Job: the small gear on a steering gearbox, which drives the robot's wheel round against a fixed ring gear of 140 teeth, module 2, 20°.

Take the turntable's top face as zero. The gearbox shaft stands 160 mm from the ring's centre and comes up through a 40 mm hole. It is 16 mm in diameter, with a shoulder at -7 and its end at +23.5. Its key is 5 mm wide and 25 long and stands 2 mm above the shaft. The shaft's end has an M6 thread. The ring's teeth lie from +5 to +31, and a fixed plate passes overhead at +30.

Peak torque is 59 N m, in both directions. The gear must come off without a puller's grip on its teeth. Make 300 a year.

An axis distance of 160 mm with a 140-tooth ring leaves 20 teeth, on a 40 mm pitch circle. At 59 N m the tooth force is 2.95 kN. Over the 19 mm of shared width that bends a tooth by about 2950 / (19 x 2 x 0.32) = 243 MPa, so I take 42CrMo4 with hardened teeth.

The toothed part is 20 mm wide. Below it a 30 mm hub, 11 long, reaches down through the turntable's hole to the shaft's shoulder. The hub is smaller than the 35 mm root circle, so the hob runs out freely. It also gives the key its full 25 mm: 7.4 kN on 25 x 2 mm is 148 MPa.

The upper face stands 0.5 mm above the shaft's end, so a washer under an M6 screw clamps the gear against the shoulder. The plate leaves 6 mm above the gear: a 1.5 mm washer and a button head, 3.3 mm high, pass under it with 1.2 mm to spare, but a 6 mm cap head would strike it. The bore is a sliding fit, so with that screw out the gear lifts off by hand, but not in place: it must rise 30.5 mm to clear the shaft, and the turntable has to be lowered from under the plate first.

The model, in build123d:

```python
"""Pinion. Its z = 0 is the lower face of the teeth, 4 mm above the turntable's top face."""

import math
from build123d import *

LEAD_IN = 0.4  # chamfer of a bore's mouth
MODULE = 2
PINION_TEETH = 20
BACKLASH = 0.1
PINION_W = 20
PINION_HUB = (30, 11)
SHAFT_D = 16
KEY_W = 5
Z = Vector(0, 0, 1)
CUT = Mode.SUBTRACT
ON_END = (Align.CENTER, Align.CENTER, Align.MIN)


def polar(r, angle):
    return r * math.cos(math.radians(angle)), r * math.sin(math.radians(angle))


def block(xs, ys, zs, mode=Mode.ADD):
    with Locations((sum(xs) / 2, sum(ys) / 2, sum(zs) / 2)):
        Box(abs(xs[1] - xs[0]), abs(ys[1] - ys[0]), abs(zs[1] - zs[0]), mode=mode)


def holes(d, points, z0=-30, z1=30):
    with Locations(*[(x, y, z0) for x, y in points]):
        Cylinder(d / 2, z1 - z0, align=ON_END, mode=CUT)


def lead_ins(d, points, *tops, under=True):
    """Chamfers at the mouths of bores, on the face z = 0 and on the upper faces given."""
    mouths = [Location()] * under + [Pos(0, 0, top) * Rot(180, 0, 0) for top in tops]
    with Locations(*[Pos(x, y) * mouth for x, y in points for mouth in mouths]):
        Cone(d / 2 + LEAD_IN, d / 2, LEAD_IN, align=ON_END, mode=CUT)


def turned(*points):
    """Half a section through the z axis, as (radius, z)."""
    with BuildSketch(Plane.XZ) as section:
        Polygon(*points, align=None)
    return section.sketch


def involute(teeth):
    """The outline of a hobbed spur gear of 20 degrees, with a tooth on +x."""
    pressure, pitch_r = math.radians(20), MODULE * teeth / 2
    base, root, tip = pitch_r * math.cos(pressure), pitch_r - 1.25 * MODULE, pitch_r + MODULE
    roll = lambda r: math.tan(a := math.acos(min(base / r, 1))) - a
    half = lambda r: math.degrees((math.pi * MODULE / 2 - BACKLASH) / (2 * pitch_r) + roll(pitch_r) - roll(r))
    start = root + 0.3 * MODULE
    flank = [start + (tip - start) * k / 4 for k in range(5)]
    foot = half(start) + math.degrees(0.17 * MODULE / root)
    with BuildLine() as tooth:
        Line(polar(root, -foot), polar(start, -half(start)))
        Spline(*[polar(r, -half(r)) for r in flank])
        RadiusArc(polar(tip, -half(tip)), polar(tip, half(tip)), -tip)
        Spline(*[polar(r, half(r)) for r in reversed(flank)])
        Line(polar(start, half(start)), polar(root, foot))
        RadiusArc(polar(root, foot), polar(root, 360 / teeth - foot), -root)
    return Face(Wire([edge.rotate(Axis.Z, k * 360 / teeth) for k in range(teeth) for edge in tooth.edges()]))


def keyway(d, w, z0, z1, mode=CUT, over=0.3):
    """A hub's keyway on +y; with Mode.ADD, the key that a bought shaft carries."""
    block((-w / 2, w / 2), (0, d / 2 + 0.4 * w + (over if mode == CUT else 0)), (z0, z1), mode)


hub, drop = PINION_HUB
with BuildPart() as pinion:
    extrude(involute(PINION_TEETH), amount=PINION_W, dir=Z)
    revolve(turned((0, 0), (hub / 2, 0), (hub / 2, 0.5 - drop), (hub / 2 - 0.5, -drop), (0, -drop)), Axis.Z)
    holes(SHAFT_D, [(0, 0)])
    with Locations((0, 0, -drop)):
        lead_ins(SHAFT_D, [(0, 0)], drop + PINION_W)
    keyway(SHAFT_D, KEY_W, -drop, PINION_W)

result = pinion.part
```
